Please design the belly plate of a cargo multicopter, 200 a year, used in light rain. Its top lies against the frame. All positions are from the centre, in mm, repeated in four quarters unless noted.

- Frame screws: M5 at (178, 205), (265, 170), (220, 258), (258, 220); M4 at (0, 205), (70, 205), (265, 70).
- Cargo hook bolts, M6: (265, 41). Legs, 28 across: (305, 205).
- Battery trays to clear: x 280 to 493, y up to 127.
- Rail hangers and arm hinges to clear; both reach down past the plate's edge. The hangers seat on the side beams' faces at y = 220, between x = 94 and 199; the hinges seat on the corner blocks' faces, 345 out along each diagonal.
- Canopy rim to carry beyond x = 330: corners (328, 230), (415, 208), (502, 164), (531, 120), rounded 60.
- 25 mm cable grommets: (233, 0).
- Belly cover, M3: (211, 60), (0, 166), (140, 166). Hands must reach the wiring behind it.
- Stop button, once only, M3: (454.2, -156.8), (468.5, -149.6).

Each arm pulls its corner outward along the diagonal with up to 8.3 kN.

This is a flat part with many holes, so I cut it by laser from 1.5 mm 6061-T6 and anodise it. Its edges get a 0.3 mm chamfer, which the model leaves out, since hands reach past them.

The wiring opening is 410 × 320 mm with 20 mm corners, just inside the cover's screws. What remains must carry the arms' pull. Each 8.3 kN splits into 5.9 kN along x and along y. The end strips are 74.5 mm wide, less a 25 mm grommet: 5,900/(49.5 × 1.5) = 79 MPa. The side strips, 59.5 mm wide with two screw holes in line, come to 5,900/(50.8 × 1.5) = 77 MPa. Both are under a third of yield, with no help counted from the beams.

Past the legs the plate runs round each tray with 1 mm to spare at the sides and closes behind it in a 39 mm strip. Its edge stands 2 mm outside the canopy's rim. The M3 holes are drilled to 4.2 mm for clinch nuts, because 1.5 mm is too thin to thread.

At the hangers and arm hinges I set the plate's edges back by 0.5 mm from the faces on which they seat, to y = 219.5 and to 344.5 on the diagonals. If the edges were flush, the play in the 5.5 mm screw holes alone would let the plate stand 0.25 mm proud and hold them off. The setback takes up that play and leaves 0.25 mm for the tolerance of the cut.

CAD program (build123d, mm):

```python
"""Bottom plate."""

from collections import namedtuple
from math import sqrt
from build123d import *

PITCH = {3: 0.5, 4: 0.7, 5: 0.8, 6: 1, 8: 1.25, 10: 1.5}
CLEAR = {3: 3.4, 4: 4.5, 5: 5.5, 6: 6.6, 8: 8.2}
BEAM_W = 30
BEAM_H = 50
SIDE_Y = 205
CROSS_X = 265
SHEET = 1.5
EDGE_SETBACK = 0.5  # keeps the plate off the faces on which the hangers and arm hinges seat
SIDE_FACE, CROSS_FACE = SIDE_Y + BEAM_W / 2, CROSS_X + BEAM_W / 2
CORNER_FACE = 345
CORNER_HALF = 38
CORNER_FLANK = 211
CORNER_SCREW_R, CORNER_SCREW_SIDE, CROSS_SCREW_Y = 338, 27, 170
SIDE_SCREWS_X = (-70, 0, 70)
CROSS_SCREWS_Y = (-70, 70)
HATCH = (410, 320)
HATCH_LAP = 12
HATCH_SCREWS_X = (-140, 0, 140)
HATCH_SCREW_Y = 60
CARGO_BOLT_Y = 41
HOOP_D = 28
LEG_X = 305
HANGERS_X = (-178, -115, 115, 178)
TRAY_L = 210
TRAY_HALF = 127
TRAY_BACK = 3
CANOPY_PLAN, CANOPY_PLAN_R = [(328, 230), (415, 208), (502, 164), (531, 120)], 60
ARM_NOTCH_X = (205, 330)
BUTTON_X = 474
BRACKET_INSET = 11
BRACKET_SCREWS = [(-8, 17), (8, 17)]
SEAL_LIP = 2
BELLY_HOLE_X = 233
DECK_GROMMET = (25, 20)
CLINCH_HOLE = {3: 4.2, 5: 6.4}
Z = Vector(0, 0, 1)
BOTH = (1, -1)
Drilling = namedtuple("Drilling", "at along d depth tap blind sink ream", defaults=(False, False, 0, False))


def drill(holes):
    for h in holes:
        with Locations(Plane(h.at, z_dir=-Vector(h.along))):
            down = (Align.CENTER, Align.CENTER, Align.MAX)
            Cylinder(h.d / 2, h.depth, align=down, mode=Mode.SUBTRACT)
            if h.blind and h.tap:
                Cylinder((h.d - PITCH[h.d]) / 2, h.depth + 3 * PITCH[h.d], align=down, mode=Mode.SUBTRACT)
            if h.sink:
                Cone(h.d / 2, h.sink / 2, (h.sink - h.d) / 2, align=down, mode=Mode.SUBTRACT)


def diagonal(r, side):
    """The point r along the first arm and side to its left."""
    return (r - side) / sqrt(2), (r + side) / sqrt(2)


def outline(*points, mode=Mode.ADD):
    """A polygon, whichever way round its points go."""
    area = sum(a[0] * b[1] - a[1] * b[0] for a, b in zip(points, points[1:] + points[:1]))
    return Polygon(*(points if area > 0 else points[::-1]), align=None, mode=mode)


def span(x, y, mode=Mode.ADD):
    """A rectangle between two x and two y."""
    return outline((x[0], y[0]), (x[1], y[0]), (x[1], y[1]), (x[0], y[1]), mode=mode)


def across(width):
    return -width / 2, width / 2


def quartered(points):
    """The outline whose first quarter is given, from +x round to +y."""
    half = points + [(-x, y) for x, y in reversed(points)]
    return half + [(-x, -y) for x, y in half]


SIDE_SCREW_X = HANGERS_X[-1]
CORNER_SCREWS = [(SIDE_SCREW_X, SIDE_Y), (CROSS_X, CROSS_SCREW_Y), *(diagonal(CORNER_SCREW_R, s * CORNER_SCREW_SIDE) for s in BOTH)]
CORNER_EDGE = [diagonal(CORNER_FACE, -CORNER_HALF), diagonal(CORNER_FACE, CORNER_HALF)]
CORNER_EDGE.append((CORNER_FLANK, CORNER_EDGE[1][1] - CORNER_EDGE[1][0] + CORNER_FLANK))


def four_ways(points):
    return [(s * x, t * y) for x, y in points for s in BOTH for t in BOTH]


def button_seat():
    """The foot of the stop button's bracket, on the bottom plate behind the canopy's tail; y points inward."""
    (x0, y0), (x1, y1) = CANOPY_PLAN[1:3]
    inward = Vector(y1 - y0, x1 - x0, 0).normalized()
    rim = Vector(BUTTON_X, -y0 - (y1 - y0) * (BUTTON_X - x0) / (x1 - x0), -BEAM_H / 2)
    return Plane(rim + inward * BRACKET_INSET, x_dir=inward.cross(Z), z_dir=Z)


PLATE_M5 = four_ways(CORNER_SCREWS)
PLATE_M4 = [(x, s * SIDE_Y) for x in SIDE_SCREWS_X for s in BOTH] + [(s * CROSS_X, y) for y in CROSS_SCREWS_Y for s in BOTH]
CARGO_BOLTS = four_ways([(CROSS_X, CARGO_BOLT_Y)])
BELLY_GROMMETS = [(s * BELLY_HOLE_X, 0) for s in BOTH]
HATCH_SCREWS = four_ways([((HATCH[0] + HATCH_LAP) / 2, HATCH_SCREW_Y)]) + [(x, s * (HATCH[1] + HATCH_LAP) / 2) for x in HATCH_SCREWS_X for s in BOTH]
BUTTON_SCREWS = [tuple(button_seat().from_local_coords(p))[:2] for p in BRACKET_SCREWS]
BOTTOM_PLATE_HOLES = [Drilling((*p, SHEET), -Z, CLINCH_HOLE[3], SHEET) for p in HATCH_SCREWS + BUTTON_SCREWS]


def pierce(*rounds):
    """Round holes in a sketch: pairs of places and a diameter."""
    for places, d in rounds:
        with Locations(*places):
            Circle(d / 2, mode=Mode.SUBTRACT)


def bottom_plate_blank():
    """Its ends reach round the battery trays and carry the canopy's rim. The bay is wired through the opening in its middle."""
    with BuildSketch() as blank:
        add(canopy_plan(-SEAL_LIP))
        Rectangle(2 * ARM_NOTCH_X[1] - 4, 1000, mode=Mode.SUBTRACT)
        hinge_edge = [diagonal(CORNER_FACE - EDGE_SETBACK, -s * CORNER_HALF) for s in BOTH]
        outline(*quartered([(ARM_NOTCH_X[1], SIDE_FACE + 8), (LEG_X - 20, SIDE_FACE + 8), *hinge_edge, CORNER_EDGE[-1], (CORNER_FLANK, SIDE_FACE - EDGE_SETBACK)]))
        for s in BOTH:
            span((s * (CROSS_FACE - 0.5), s * (CROSS_FACE + TRAY_BACK + TRAY_L + 1)), across(2 * TRAY_HALF + 2), Mode.SUBTRACT)
        RectangleRounded(*HATCH, 20, mode=Mode.SUBTRACT)
        pierce((PLATE_M5, CLEAR[5]), (PLATE_M4, CLEAR[4]), (CARGO_BOLTS, CLEAR[6]), (BELLY_GROMMETS, DECK_GROMMET[0]), (four_ways([(LEG_X, SIDE_Y)]), HOOP_D + 1))
    return blank.sketch


def canopy_plan(inset):
    with BuildSketch() as plan:
        outline(*quartered(CANOPY_PLAN[::-1]))
        fillet(plan.vertices(), CANOPY_PLAN_R)
        if inset:
            offset(amount=-inset)
    return plan.sketch


sketch = bottom_plate_blank()
thickness = SHEET
holes = BOTTOM_PLATE_HOLES

with BuildPart() as plate:
    extrude(sketch, amount=thickness)
    drill(holes)

result = plate.part
```
